A small classroom robot has an upright servo for a head, and this bracket ties the servo's lower lug to the torso's back wall; pupils steady the robot by its head, so it must stand a push of 25 N, forward or back, 55 mm above the wall's screws without a lasting bend. The wall has two M3 screws at ±6.6 mm from the midline. Taking their height and the wall's inner face as datum, the lug's rear face is 28.25 mm ahead with two 4.6 mm holes, for M3 screws with washers, at ±5 mm, 3.05 mm higher; the servo's case starts 7.8 mm above the datum and fills the space behind the lug, a battery lies 30 mm below, and no spanner reaches the wall's screws from inside. One goes into each of 1,000 robots a year.

The servo fills the space above, so the bracket passes below it as an open channel, 24 mm wide, with one flange on the lug and one on the wall. It is laser-cut 5052, folded twice on the brake.

The push decides the thickness. At the wall's screw row it gives 25 × 55 = 1,380 N mm. Two 4.2 mm holes for clinch nuts leave 15.6 mm of width there. In 2.5 mm sheet that is 85 MPa, against a yield of about 190 MPa. In 1.5 mm sheet it would be 235 MPa, and the head would stay bent.

The middle of the web lies 10.7 mm below the wall's screws. This keeps the nut holes well away from the bend, so folding doesn't pull them out of round. The front flange ends 0.75 mm below the servo's case. Clinch nuts hold the wall's screws where no spanner fits.

The part in CadQuery (millimetres):

```python
"""Head mount. A channel from the torso's back wall to the head servo's lower lug.

z = 0 is the middle of the web's thickness, 10.7 mm below the wall's screws.
y = 0 is 20.25 mm ahead of the wall's inner face, and +y points back to the wall.
HEAD_Z, HEAD_MOUNT_WEB and the rows in NECK_HOLES are heights over the robot's hip axes.
"""

import cadquery as cq

M3_HOLE = 3.2
CLINCH_HOLE = 4.2
SERVO_L = 40
SERVO_H = 40.5
SERVO_NOSE = 10  # from the axis to the nearer end
FACE = SERVO_H / 2
HOLDER_R = 2
NECK_HOLES = (6.6, 73.3, 80.7)  # x, lower and upper row
HEAD_Z, HEAD_Y = 118.5, -8
LUG_HOLES = (49.5, 10)
LUG_Z = HEAD_Z + SERVO_NOSE - SERVO_L / 2 - LUG_HOLES[0] / 2
HEAD_MOUNT_W, HEAD_MOUNT_WEB, HEAD_MOUNT_END = 24, 70, (4, 5)  # width, height of its web, front and back flange past their holes
HEAD_MOUNT_T = 2.5  # its sheet, and the radius inside its bends


def both_sides(points):
    return [(side * x, y) for x, y in points for side in (1, -1)]


thick = HEAD_MOUNT_T
front, back = HEAD_Y + thick / 2, FACE - thick / 2
lug, neck = LUG_Z - HEAD_MOUNT_WEB, NECK_HOLES[2] - HEAD_MOUNT_WEB
front_top, back_top = lug + HEAD_MOUNT_END[0], neck + HEAD_MOUNT_END[1]

mount = (
    cq.Workplane("YZ")
    .polyline([
        (HEAD_Y, front_top),
        (HEAD_Y, -thick / 2),
        (FACE, -thick / 2),
        (FACE, back_top),
        (FACE - thick, back_top),
        (FACE - thick, thick / 2),
        (HEAD_Y + thick, thick / 2),
        (HEAD_Y + thick, front_top),
    ])
    .close()
    .extrude(HEAD_MOUNT_W / 2, both=True)
)
# the bends, inside and outside
mount = mount.edges("|X").edges("<<Z[-2]").fillet(thick)
mount = mount.edges("|X").edges("<Z").fillet(2 * thick)
# the upper corners of both flanges
mount = mount.edges("|Y").edges(">>Z[-1] or >>Z[-2]").fillet(HOLDER_R)

for y, d, hole in ((front, M3_HOLE, (LUG_HOLES[1] / 2, lug)), (back, CLINCH_HOLE, (NECK_HOLES[0], neck))):
    holes = (
        cq.Workplane("XZ", origin=(0, y, 0))
        .pushPoints(both_sides([hole]))
        .circle(d / 2)
        .extrude(thick, both=True)
    )
    mount = mount.cut(holes)

result = mount
```
